Five of these upright boards fill the middle of a display cabinet's back, where they show through the glass and keep the case square, so 600 are needed a year. Taking x from the line midway between the board's two rows of screws, the left neighbour has an inner lip that ends at x = −74 and full thickness up to −84; the right neighbour has an outer lip from x = 64 and full thickness from 74; both are 12 thick with lips of 5.75. The six shelf edges it crosses are centred 128, 558, 984, 1,264, 1,538 and 1,932 above the floor, the highest shelf's upper face is at 1,944, each has pilot holes for 4 mm screws at x = ±30, and each crossing must resist about 9.5 N·m while the air varies from 35 to 65 % humidity.

Solid pine gives the show side a natural face, but a wide sheet of it would split if held all over. This board is fixed only across its middle 60 mm. Two screws at each crossing form the bracing couple: 9.5 N·m over 60 mm is 159 N a screw, or 3.3 N/mm² of bearing in 12 mm of pine.

Both edges are free. The left one has an outer lip that covers the neighbour, and the right one an inner lip that is covered. Each lip is 10 wide and 5.75 thick, with 0.5 mm between faces and 2 mm at the ends. The laps still cover 8 mm, so shrinkage opens no view through the back.

The piece is sawn to 154 by 1,934, rebated on both edges and drilled, with countersinks on the rear face. Its lower end stays 10 mm off the floor.

The part in OpenSCAD (millimetres):

```openscad
// Back board.

$fn = 96;

HEIGHT = 2000;
WIDTH = 1050;
SLIDE = 0.5;
SIDE_T = 22;
BOARD_T = 24;
HOUSING = 10;
LOW_SHELF_Z = 570;  // upper faces
MID_SHELF_Z = 996;
BACK_N = 7;
BACK_PITCH = 146;
BACK_T = 12;
BACK_GAP = 2;
BACK_Z = 10;
BACK_LAP = 10;
BACK_SCREW_PITCH = 60;  // two screws at each crossing of an inner board keep the case square
SILL_Z = 140;
CORNICE_H = 80;
GAP = 2;
BOTTOM_RAIL_W = 80;
LOCK_RAIL_W = 170;
BAR_W = 24;
PANEL_SIGHT = 610;
PANE_SIGHT = 250;
PANES = 3;
LIP_W = 9;
CASE_SCREW = [4, 35];
CLEAR = 4.5;
INNER_W = WIDTH - 2 * SIDE_T;
BOARD_L = INNER_W + 2 * HOUSING;
BACK_W = BACK_PITCH - BACK_GAP;
BACK_EDGE = (BOARD_L - (BACK_N - 1) * BACK_PITCH) / 2;  // from an outer board's middle to the side's rebate
BACK_LIP = (BACK_T - SLIDE) / 2;
CORNICE_Z = HEIGHT - CORNICE_H;
TOP_Z = CORNICE_Z + BOARD_T;  // the top is housed behind the cornice
DOOR_Z = SILL_Z + GAP;
LIGHT_H = PANE_SIGHT + 2 * LIP_W;  // between the lands
LOCK_LAND = [BOTTOM_RAIL_W + PANEL_SIGHT + LIP_W, BOTTOM_RAIL_W + PANEL_SIGHT + LOCK_RAIL_W - LIP_W];
PANE_Z = [for (i = [0 : PANES - 1]) LOCK_LAND[1] + LIGHT_H / 2 + i * (PANE_SIGHT + BAR_W)];
BAR_LANDS = [for (i = [0 : PANES - 2]) [PANE_Z[i] + LIGHT_H / 2, PANE_Z[i + 1] - LIGHT_H / 2]];
SHELF_Z = concat([LOW_SHELF_Z, MID_SHELF_Z], [for (land = BAR_LANDS) DOOR_Z + land[1] + LIP_W]);  // two lie behind the bars
BOARD_Z = concat([SILL_Z], SHELF_Z, [TOP_Z]);
BACK_SCREW_Z = [for (z = BOARD_Z) z - BOARD_T / 2];
eps = 0.01;

// A box between two values on each axis.
module block(xs, ys, zs) {
    translate([xs[0], ys[0], zs[0]])
        cube([xs[1] - xs[0], ys[1] - ys[0], zs[1] - zs[0]]);
}

function about(size, middle = 0) = [middle - size / 2, middle + size / 2];

// A countersunk hole down from z = 0.
module csk_hole() {
    translate([0, 0, -BACK_T - eps])
        cylinder(d = CLEAR, h = BACK_T + 2 * eps);
    translate([0, 0, -CASE_SCREW[0]])
        cylinder(r1 = 0, r2 = CASE_SCREW[0] + eps, h = CASE_SCREW[0] + eps);
}

left_lap = true;
right_lap = true;

left = about(BACK_W)[0];
right = about(BACK_W)[1];
xs = [left_lap ? left - BACK_LAP : -BACK_EDGE, right_lap ? right : BACK_EDGE];
screws = left_lap && right_lap ? about(BACK_SCREW_PITCH) : [0];

difference() {
    block(xs, [-BACK_T, 0], [BACK_Z, TOP_Z]);
    if (left_lap)
        block([left - BACK_LAP - eps, left], [-BACK_T - eps, -BACK_LIP], [BACK_Z - eps, TOP_Z + eps]);
    if (right_lap)
        block([right - BACK_LAP, right + eps], [BACK_LIP - BACK_T, eps], [BACK_Z - eps, TOP_Z + eps]);
    for (x = screws, z = BACK_SCREW_Z)
        translate([x, 0, z])
            rotate([-90, 0, 0])
                csk_hole();
}
```
